A woven polyester strap, 25 mm wide and 1 mm thick, lifts each cutting head of the mower. We need the piece that grips its lower end against an upright metal tab on the head.

The tab is 56 mm wide. Two M5 bolts enter it level with each other, 38 mm apart and 8 mm below its top edge; 15 mm below the bolts it meets a flat plate. In assembly, the fitter must be able to draw the strap through to level the head and then lock it. Nothing may chafe the strap.

The head can drop back after a bump and snatch at the strap with 80 N. It stays outdoors. Five per mower, 3,000 a year.

The simplest grip that can still be adjusted is a flat bar. The strap wraps round it and is pinched against the tab. With the bolts loose the fitter pulls the strap through; tightening them locks it, and the wrap adds grip to the pinch.

The bar is 56 × 16 mm, as wide as the tab and level with its top edge. Its two 5.5 mm holes are 38 mm apart. Between the M5 bolts 33 mm is free, so the strap has 4 mm on each side and never rubs on a thread.

I laser it from 3 mm 5052-H32 sheet, which is ample for 80 N and doesn't rust. The corners have a 3 mm radius. Laser-cut edges would saw at the webbing, so the bars are tumbled.

CAD program (FreeCAD, mm):

```python
"""Strap clamp."""

import FreeCAD as App
import Part
from FreeCAD import Vector

SHEET = 3
TAB_W = 56
CLAMP_X = 19
SIDES = (1, -1)

part = Part.makeBox(TAB_W, 16, SHEET, Vector(-TAB_W / 2, -8, 0))
corners = [e for e in part.Edges if abs(e.CenterOfMass.z - SHEET / 2) < 1e-6]
part = part.makeFillet(3, corners)

holes = [Part.makeCylinder(5.5 / 2, SHEET + 2, Vector(s * CLAMP_X, 0, -1)) for s in SIDES]
result = part.cut(holes)
Part.show(result)
```
